- Hangs a hydraulic motor, and the two screw drums on its shaft, under a robot's head. It also brings the motor its oil.
- Datum: the drums' axis and the middle plane between them. The drums' ends are 32 mm apart.
- Head floor: 20 mm thick, underside 135 above the axis, reaching from 68 ahead of it to 86 behind.
- Motor: pilot 100, flange 148 in diameter. Ten holes on a 124 mm circle, 36 degrees apart, the first 58 degrees up from the rear. The first two carry oil through face O-rings; eight take M10 screws.
- Two G3/8 banjo fittings, 27 wide with seals of 23.8, sit above the floor. No line may pass through the gap.
- A jam pushes 8 kN sideways, 115 from the axis, either behind it or below it.
- Oil at up to 175 bar. 20 a year.

The gap allows 32 mm and the banjos' seals need 23.8, so the plate is 25 mm thick, 3.5 clear of each drum. It stays solid and 133 mm wide up to the floor. There a jam below the axis gives the most: 8 kN × 250 mm over 133 × 25² / 6, or 144 MPa. 304 yields at about 205.

The outline is plasma-cut. The mill then finishes the 100 mm pilot, the M10 holes and a seat 0.5 mm deep for the motor's flange and its O-rings.

A tab 67 mm wide passes up through the floor and stands 1 mm proud, so its end can be faced for the seals. The two G3/8 ports are 37 mm apart there, enough for 27 mm banjos. From each a 9 mm way runs down inside the plate to a 10 mm cross hole in the seat. They are drilled after welding, so heat can't distort the ports' threads.

CAD program (CadQuery, mm):

```python
"""Carrier. The origin is on the drums' axis, midway between them; x runs rearward and y up. The motor's flange lies on its +z side.

AUGER (the drums' axis) and HEAD_FLOOR_Z (the floor's underside) are measured from the pivot on which the head tilts.
"""

import math
import cadquery as cq

AUGER = (-118, -176)
HEAD_FLOOR_Z = -41
HEAD_FLOOR_T = 20
CARRIER_T, CARRIER_R, CARRIER_NOSE = 25, 74, 59
CARRIER_SEAT, CARRIER_WAY_D, CROSS_WAY_D = (156, 0.5), 9, 10  # the auger's oil runs down inside the plate, to the faced seat of the motor's flange
CARRIER_TAB = (-19, 48)
TAB_PROUD = 1
AUGER_PILOT = 100
AUGER_BOLT_R, AUGER_HOLES, AUGER_PORT_AT = 62, 10, 58  # two of the flange's holes carry oil, and the others screws
G38 = 16.66
PIPE_PITCH = 1.337
PORT_L = 14
G38_CORE = 15.25


def polar(centre, r, angle):
    return centre[0] + r * math.cos(math.radians(angle)), centre[1] + r * math.sin(math.radians(angle))


def drilled(plane, origin, d, depth):
    """A blind hole with the drill's point, down the plane's y axis from the origin."""
    return (
        cq.Workplane(plane, origin=origin)
        .polyline([(0, 0), (d / 2, 0), (d / 2, -depth), (0, -depth - 0.18 * d)])
        .close()
        .revolve(360, (0, 0, 0), (0, 1, 0))
    )


AUGER_CIRCLE = [polar((0, 0), AUGER_BOLT_R, AUGER_PORT_AT + 360 / AUGER_HOLES * k) for k in range(AUGER_HOLES)]
AUGER_PORTS, AUGER_BOLTS = AUGER_CIRCLE[:2], AUGER_CIRCLE[2:]
CARRIER_TOP = HEAD_FLOOR_Z - AUGER[1]
TAB_TOP = CARRIER_TOP + HEAD_FLOOR_T + TAB_PROUD
AUGER_SEAT_S = CARRIER_T / 2 - CARRIER_SEAT[1]
PORT_DRILL_L, CROSS_WAY_L = PORT_L + 3 * PIPE_PITCH, AUGER_SEAT_S + CROSS_WAY_D / 2 + 1

r = CARRIER_R
carrier = (
    cq.Workplane("XY")
    .polyline([
        (-r, 0), (r, 0), (r, CARRIER_TOP), (CARRIER_TAB[1], CARRIER_TOP), (CARRIER_TAB[1], TAB_TOP),
        (CARRIER_TAB[0], TAB_TOP), (CARRIER_TAB[0], CARRIER_TOP), (-CARRIER_NOSE, CARRIER_TOP), (-r, r),
    ])
    .close()
    .extrude(CARRIER_T / 2, both=True)
    .edges("|Z")
    .edges(cq.selectors.NearestToPointSelector((-r, r, 0)))
    .fillet(60)
    .union(cq.Workplane("XY").circle(r).extrude(CARRIER_T / 2, both=True))
)

carrier = (
    carrier.faces(">Z").workplane(origin=(0, 0, 0))
    .hole(AUGER_PILOT)
    .pushPoints(AUGER_BOLTS).hole(10)
    .pushPoints([(0, 0)]).hole(CARRIER_SEAT[0], CARRIER_SEAT[1])
)

for x, y in AUGER_PORTS:
    port = (x, TAB_TOP, 0)
    carrier = (
        carrier
        .cut(cq.Workplane("XZ", origin=port).circle(G38 / 2).extrude(PORT_L))
        .cut(drilled("XY", port, G38_CORE, PORT_DRILL_L))
        .cut(drilled("XY", port, CARRIER_WAY_D, TAB_TOP - y))
        .cut(drilled("XZ", (x, y, AUGER_SEAT_S), CROSS_WAY_D, CROSS_WAY_L))
    )

result = carrier
```
